This is the front panel of a cleaning robot that docks nose first, 300 a year, exposed to knocks and detergent. Heights are from the floor and depths from the panel's foremost point: it continues a body about 925 mm wide whose edge is 257 mm back, under a hood rim at 694 and over a scanner that ends at 216, and M5 threads wait behind each flank at 453, 216 mm back. It carries two brass charging bars, 98 × 24 mm, at 310 and 352, each with a 13 mm hexagon terminal post behind its middle and M5 screws at ±30; a 22 mm transceiver at 420; 16 mm sensors at 556 and ±202, and on the flanks at 549, 216 mm back; and a light strip at 632. A drain probe up to 112 × 66 mm enters at 524, into a cup that is bonded behind the panel and held to the frame by two screws at ±85, driven from the front, and fingers must reach a latch under the rim's middle.

The panel is a bowl 464 mm high and about 253 mm deep. Vacuum forming in 4 mm ABS suits that at 300 a year: one tool, with a router for edges and openings. It comes off the tool forward, and even at the rear edges its flanks lean about 11°.

The panel runs from 220 to 684 mm, so it clears the scanner, leaves 10 mm under the hood's rim and stands 4 mm from the body. The drain window is 250 × 100 mm. The probe alone would need less width, but the screws at ±85 are reached through it. At the top edge a notch 12 mm deep and 105 mm wide lets the fingers in.

Behind each charging bar a 16.5 mm hole lets the terminal post pass without touching the plastic, so bar, post and lug clamp metal to metal. The bars' own screws have 5.5 mm holes. One 5.5 mm hole in each flank holds the panel to the threads behind. The bonded cup's two screws hold its middle, so that it can't swing about the flank screws.

CAD program (build123d, mm):

```python
"""Nose. x runs forward from the robot's rear axle, y to its left and z up from the floor; the panel's foremost point is at x = 1042."""

import math
from functools import cache
from build123d import *

HOOD_Z = 694
HOOD_H = 527
HOOD_REAR, HOOD_FRONT, HOOD_HALF, CROWN_X = -404, 1029, 476, 120
REAR_CURVE, FRONT_CURVE, SIDE_CURVE = (0.15, 6.5, -0.09), (0.07, 2.9, 0.32), (0.07, 7, -0.11)  # lean, fullness, shoulder
PLAN_REAR, PLAN_FRONT, PLAN_CROWN = 4.6, 4.2, 2.2  # how square the plan is
COVER_GAP, COVER_T = 0.3, 3
COVER = COVER_GAP + COVER_T
SIDE_SONAR = (290, 724)
SKIN_ROWS = [  # z, half width, nose; the rest shapes the flanks behind this panel
    (120, 480, 1036, 603, 466, 435, 335, 295, 225, 192, 7.5, 3.6),
    (220, 480, 1040, 600, 449, 413, 310, 265, 200, 165, 9.5, 2.6),
    (315, 480, 1042, 593, 422, 377, 273, 227, 150, 105, 10, 2),
    (400, 479.5, 1042, 583, 388, 335, 228, 178, 65, 12, 8, 1.6),
    (490, 478.5, 1041, 569, 339, 283, 158, 108, -45, -95, 6.5, 1.1),
    (590, 477.5, 1038, 547, 275, 214, 52, -5, -115, -155, 5, 0.5),
    (690, 476, 1031, 519, 193, 128, -85, -125, -155, -185, 3, 0.1),
]
SKIN_MID, SKIN_FRONT_PLAN, CREASE, HAUNCH_X, TAIL_HALF = 385, 4.0, 3, -235, 205
TAIL = -398
SEAM = 785
BODY_TOP = 684
PANEL_T = 4
NOSE_LOW = 220
PORT_Z = 524
PORT_W = 250
PORT_H = 100
BAR_Z = (310, 352)
LIGHT_Z = 632
CORNER_SONAR, NOSE_SONAR, PANEL_SCREW_Z = (826, 549), (202, 556), 453
UP = (0, 0, 1)
AHEAD = (1, 0, 0)
BACK = (-1, 0, 0)
LEFT = (0, 1, 0)
CUT, KEEP = Mode.SUBTRACT, Mode.INTERSECT


def sin(a):
    return math.sin(math.radians(a))


def cos(a):
    return math.cos(math.radians(a))


def at(point, z=UP, x=None):
    """A place with its z axis along z."""
    z = Vector(z).normalized()
    x = Vector(x or (AHEAD if abs(z.X) < 0.8 else LEFT))
    return Location(Plane(point, x - z * x.dot(z), z))


def outline(corners):
    """A face through corners (u, v) or (u, v, radius)."""
    points = [Vector(c[0], c[1]) for c in corners]
    runs = []
    for k, (corner, p) in enumerate(zip(corners, points)):
        r = corner[2] if len(corner) > 2 else 0
        a, b = (points[k - 1] - p).normalized(), (points[(k + 1) % len(points)] - p).normalized()
        half = a.get_angle(b) / 2
        lead = r * cos(half) / sin(half)
        runs.append((p + a * lead, p + (a + b).normalized() * (r / sin(half) - r), p + b * lead) if r else (p, p, p))
    edges = []
    for (a, m, b), following in zip(runs, runs[1:] + runs[:1]):
        if (a - b).length > 1e-6:
            edges.append(Edge.make_three_point_arc(a, m, b))
        if (b - following[0]).length > 1e-6:
            edges.append(Edge.make_line(b, following[0]))
    face = Face(Wire(edges))
    return face if face.normal_at().Z > 0 else -face


def block(xs, ys, zs, r=0.0, grow=0.0):
    """A box between limits, with all edges rounded; grow moves every face outward."""
    box = Solid.make_box(*(b - a + 2 * grow for a, b in (xs, ys, zs)), Plane((xs[0] - grow, ys[0] - grow, zs[0] - grow)))
    return box.fillet(r + grow, box.edges()) if r else box


def prism(face, plane, length):
    return Solid.extrude(plane * face, plane.z_dir * length)


def spot(solid, origin, way, lift=0.0, x=None):
    """Where a line from outside meets the solid, with z along the surface's normal."""
    point, normal = min(solid.find_intersection_points(Axis(origin, way)), key=lambda hit: (hit[0] - Vector(origin)).length)
    return at(point + normal * lift, normal, x)


def other_side(place):
    """The same place on the robot's other side."""
    p = Plane(place)
    return at(*[(v.X, -v.Y, v.Z) for v in (p.origin, p.z_dir, p.x_dir)])


def both(places):
    return [*places, *[other_side(p) for p in places]]


def flipped(places, depth):
    """The far ends of holes that are depth long, looking out on the far side."""
    return [p * Pos(0, 0, -depth) * Rot(180, 0, 0) for p in places]


def hood_section(u):
    """Points round the hood at the share u of its height."""
    rear, front, side = [(1 - lean * u + shoulder * u**6) * (1 - u**full) ** (1 / 3) for lean, full, shoulder in (REAR_CURVE, FRONT_CURVE, SIDE_CURVE)]
    x0, x1 = CROWN_X + (HOOD_REAR - CROWN_X) * rear, CROWN_X + (HOOD_FRONT - CROWN_X) * front
    mid, points = x0 + 0.55 * (x1 - x0), []
    for a in range(180, 540, 10):
        plan = PLAN_FRONT if cos(a) > 0 else PLAN_REAR
        n = plan + (PLAN_CROWN - plan) * u * u
        r = (abs(cos(a)) ** n + abs(sin(a)) ** n) ** (-1 / n)
        points.append(Vector(mid + (x1 - mid if cos(a) > 0 else mid - x0) * r * cos(a), HOOD_HALF * side * r * sin(a), HOOD_Z + HOOD_H * u))
    return points


@cache
def dome(off=0.0):
    """The hood's outer form, or the same surface moved out by off."""
    shares = [1 - s**3 for s in (1, 0.94, 0.87, 0.79, 0.7, 0.6, 0.5, 0.4, 0.3, 0.21, 0.12, 0.04)]
    rings = [hood_section(u) for u in shares]
    if off:
        for k, u in enumerate(shares):
            ring, above = hood_section(u), hood_section(u + (1 - u) / 1000)
            normals = [(ring[(i + 1) % len(ring)] - ring[i - 1]).cross(above[i] - p).normalized() for i, p in enumerate(ring)]
            rings[k] = [p + n * off for p, n in zip(ring, normals)]
        rings[0] = [Vector(p.X, p.Y, HOOD_Z) for p in rings[0]]
        rings[-1] = [p + Vector(0, 0, off) for p in hood_section(shares[-1])]
    return Solid.make_loft([Wire([Edge.make_spline(r, periodic=True, parameters=list(range(len(r) + 1)))]) for r in rings])


@cache
def on_flank(x, z, lift=0.0):
    return spot(dome(), (x, -700, z), LEFT, lift)


def skin_wire(row, off):
    z, half, nose, *edges, ridge, dip = row

    def point(a, relief=0.0, half=half):
        """On the plan at the angle a from the nose, right side."""
        n, length = (SKIN_FRONT_PLAN, nose - SKIN_MID) if cos(a) > 0 else (PLAN_REAR, SKIN_MID - HOOD_REAR)
        r = (abs(cos(a)) ** n + abs(sin(a)) ** n) ** (-1 / n)
        normal = Vector(math.copysign(abs(r * cos(a)) ** (n - 1), cos(a)) / length, -abs(r * sin(a)) ** (n - 1) / half).normalized()
        return Vector(SKIN_MID + length * r * cos(a), -half * r * sin(a), z) + normal * (relief + off)

    def angle(x):
        n, length = (SKIN_FRONT_PLAN, nose - SKIN_MID) if x > SKIN_MID else (PLAN_REAR, SKIN_MID - HOOD_REAR)
        u = (x - SKIN_MID) / length
        return math.degrees(math.atan2((1 - abs(u) ** n) ** (1 / n), u))

    def way(a, length):
        return (point(a + 0.1) - point(a - 0.1)).normalized() * length

    reliefs = (0, CREASE, 0, *[ridge + k * dip for k in (0, 1.5, 0.5, 1, 3.5)], 0.6 * ridge + 2 * dip)
    flare, fades = reliefs[-1], (1, 0.6, 0.1, 0, 0)
    angles = [angle(x) for x in (SEAM + 2, *edges, HAUNCH_X)]
    stations = list(zip(angles, reliefs, (70, 80, 20, 20, 22, 22, 20, 20, 25)))
    front = [point(angles[0] * k / 7) for k in range(8)]
    rear = [point(angles[-1] + (150 - angles[-1]) * k / 4, flare * f, HOOD_HALF + (half - HOOD_HALF) * f) for k, f in enumerate(fades)] + [Vector(TAIL - off, -TAIL_HALF, z)]
    shares = lambda b: (0, 0.15, 0.45, 0.8, 1) if b == angles[-1] else (0, 0.5, 1)
    steeper = lambda a, b, rise: off * (math.hypot(1, 1.4 * rise / (point(b) - point(a)).length) - 1)  # keeps the wall even on a band's flank
    runs = [([point(a + (b - a) * f, p + (q - p) * f + (f == 0.5) * steeper(a, b, q - p)) for f in shares(b)], way(a, m), way(b, n)) for (a, p, m), (b, q, n) in zip(stations, stations[1:])]
    runs.append((rear, runs[-1][2], Vector(0, 65, 0)))
    left = lambda points: [Vector(q.X, -q.Y, q.Z) for q in reversed(points)]
    back = lambda v: Vector(-v.X, v.Y, 0)
    runs = [(left(front)[:-1] + front, back(runs[0][1]), runs[0][1]), *runs, *[(left(points), back(end), back(start)) for points, start, end in reversed(runs)]]
    curves = [Edge.make_spline(points, tangents=ends, parameters=list(range(len(points))), scale=False) for points, *ends in runs]
    return Wire([*curves, Edge.make_line(rear[-1], left(rear)[0])])


@cache
def skin(off=0.0):
    """The outer form below the split, or the same surface moved out by off."""
    return Solid.make_loft([skin_wire(row, off) for row in SKIN_ROWS])


@cache
def on_skin(x, z, lift=0.0):
    return spot(skin(), (x, -700, z), LEFT, lift)


@cache
def on_nose(y, z, lift=0.0):
    return spot(skin(), (1300, y, z), BACK, lift, LEFT)


def panel(region):
    """The part of the skin that lies in a region, as a formed panel."""
    add(region)
    add(skin(), mode=KEEP)
    add(skin(-PANEL_T), mode=CUT)


def panel_screws():
    """Two through the nose's flanks, two through the service door."""
    level = lambda p: at(p.origin, (p.z_dir.X, p.z_dir.Y, 0))
    nose, *door = [level(Plane(on_skin(x, PANEL_SCREW_Z, lift))) for x, lift in ((CORNER_SONAR[0], 0.1), (430, 0.3), (690, 0.4))]
    return both([nose]) + [other_side(p) for p in door]


def sonars():
    upright = on_skin(*CORNER_SONAR, 0.1) * Rot(0, 0, 90)
    return both([on_flank(*SIDE_SONAR, COVER + 0.35)]) + both([upright, on_nose(-NOSE_SONAR[0], NOSE_SONAR[1], 0.1)])


NOSE_X = SKIN_ROWS[2][2]
BARS = [at((NOSE_X + 0.3, 0, z), AHEAD, LEFT) for z in BAR_Z]
BAR_SCREWS = [b * Pos(dy, 0, -PANEL_T - 0.5) * Rot(180, 0, 0) for b in BARS for dy in (-30, 30)]
NOSE_LENS, NOSE_NOTCH = (0, 420), (105, 12)


def window(z, w, h, r):
    """An opening on the centre line, as (y, z)."""
    return outline([(-w / 2, z - h / 2, r), (w / 2, z - h / 2, r), (w / 2, z + h / 2, r), (-w / 2, z + h / 2, r)])


def port_window(grow=0):
    return window(PORT_Z, PORT_W + 2 * grow, PORT_H + 2 * grow, 32 + grow)


def nose_notch():
    """The finger hold under the hood's rim."""
    half, low = NOSE_NOTCH[0] / 2, BODY_TOP - NOSE_NOTCH[1]
    return outline([(10 - half, low, 8), (half - 10, low, 8), (half + 10, BODY_TOP + 12, 6), (-half - 10, BODY_TOP + 12, 6)])


with BuildPart() as p:
    panel(block((SEAM + 4, 1100), (-600, 600), (NOSE_LOW, BODY_TOP)))
    add([prism(w, Plane.YZ.offset(1000), 100) for w in (port_window(), nose_notch())], mode=CUT)
    drilled = [(5.5, panel_screws()[:2]), (5.5, flipped(BAR_SCREWS, PANEL_T)), (16.5, sonars()[2:] + BARS), (22.3, [on_nose(*NOSE_LENS)]), (10, [on_nose(0, LIGHT_Z)])]
    add([place * Solid.make_cylinder(d / 2, 10, Plane.XY.offset(-7)) for d, places in drilled for place in places], mode=CUT)

result = p.part
```
